Under the steel lid of a small vial oven, this part keeps the heat of a 280 °C block from the lid and the table above. It fills a flat space 8 mm high between the lid and the top of a 60 mm air duct, inside a round housing of 103 mm bore.

Measured from the oven's axis, a 22 mm vial passes on the axis and an 8 mm rod 20 mm behind it, joined by a plate 11 mm wide. Two M3 screw tips stand 1 mm out of the lid at (±25, -22). Two prongs of the duct, about 8 mm wide and 0.8 mm thick, rise almost to the lid at 29.6 mm radius, at 45° and 270°. The volume is 500 a year.

At 280 °C the block rules out foam and ordinary wool felt, so this is mineral-fibre felt. Using the full 8 mm gives the most insulation the space allows, and the lid and duct hold the felt between them without glue.

The outside is 102 mm, which leaves 0.5 mm to the housing. The opening is a keyhole: 25.6 mm round for the vial, with a 14.6 mm slot running back to the rod. The felt's edge therefore stays 1.8 mm from the glass and the moving plate.

Four 8 mm holes take the screw tips and the duct's prongs. The prongs key the felt, so it cannot turn and close the slot. All the holes are the same size, which keeps the die simple. A steel-rule die cuts the whole outline in one stroke, and the tool is cheap enough for 500 pieces a year.

The model, in FreeCAD:

```python
"""Lid insulation."""

from math import cos, radians, sin, sqrt

import FreeCAD as App
import Part
from FreeCAD import Vector

TABLE_OPENING = 23.6
TABLE_SLOT = 13.6
LID_BOLTS = [(-25, -22), (25, -22)]
LID_FELT_D = 102
LID_FELT_T = 8
LID_FELT_HOLE = 8
DUCT_R = 30
DUCT_T = 0.8
DUCT_PRONGS = (45, 270)
ROD_Y = 20


def polar(r, angle):
    return r * cos(radians(angle)), r * sin(radians(angle))


def keyhole(d, width, reach):
    """A round of diameter d with a tongue that runs back to a round end centred on y = reach."""
    r, w, f = d / 2, width / 2, 2
    # the fillet where the tongue leaves the round: its centre, its ends and a point between them
    cx = w + f
    cy = sqrt((r + f) ** 2 - cx ** 2)
    centre = Vector(cx, cy, 0)
    corner = Vector(w, sqrt(r ** 2 - w ** 2), 0)
    on_round = centre * (r / (r + f))
    on_side = Vector(w, cy, 0)
    middle = centre + (corner - centre).normalize() * f
    end = Vector(w, reach, 0)

    def left(v):
        return Vector(-v.x, v.y, v.z)

    edges = [
        Part.Arc(left(on_round), Vector(0, -r, 0), on_round).toShape(),
        Part.Arc(on_round, middle, on_side).toShape(),
        Part.LineSegment(on_side, end).toShape(),
        Part.Arc(end, Vector(0, reach + w, 0), left(end)).toShape(),
        Part.LineSegment(left(end), left(on_side)).toShape(),
        Part.Arc(left(on_side), left(middle), left(on_round)).toShape(),
    ]
    return Part.Face(Part.Wire(edges))


def lid_opening():
    return keyhole(TABLE_OPENING + 2, TABLE_SLOT + 1, ROD_Y)


LID_FELT_HOLES = [*LID_BOLTS, *[polar(DUCT_R - DUCT_T / 2, a) for a in DUCT_PRONGS]]  # for the screws' tips, and the prongs that key it

felt = Part.makeCylinder(LID_FELT_D / 2, LID_FELT_T)
felt = felt.cut(lid_opening().extrude(Vector(0, 0, LID_FELT_T)))
for x, y in LID_FELT_HOLES:
    felt = felt.cut(Part.makeCylinder(LID_FELT_HOLE / 2, LID_FELT_T, Vector(x, y, 0)))

result = felt
Part.show(result)
```
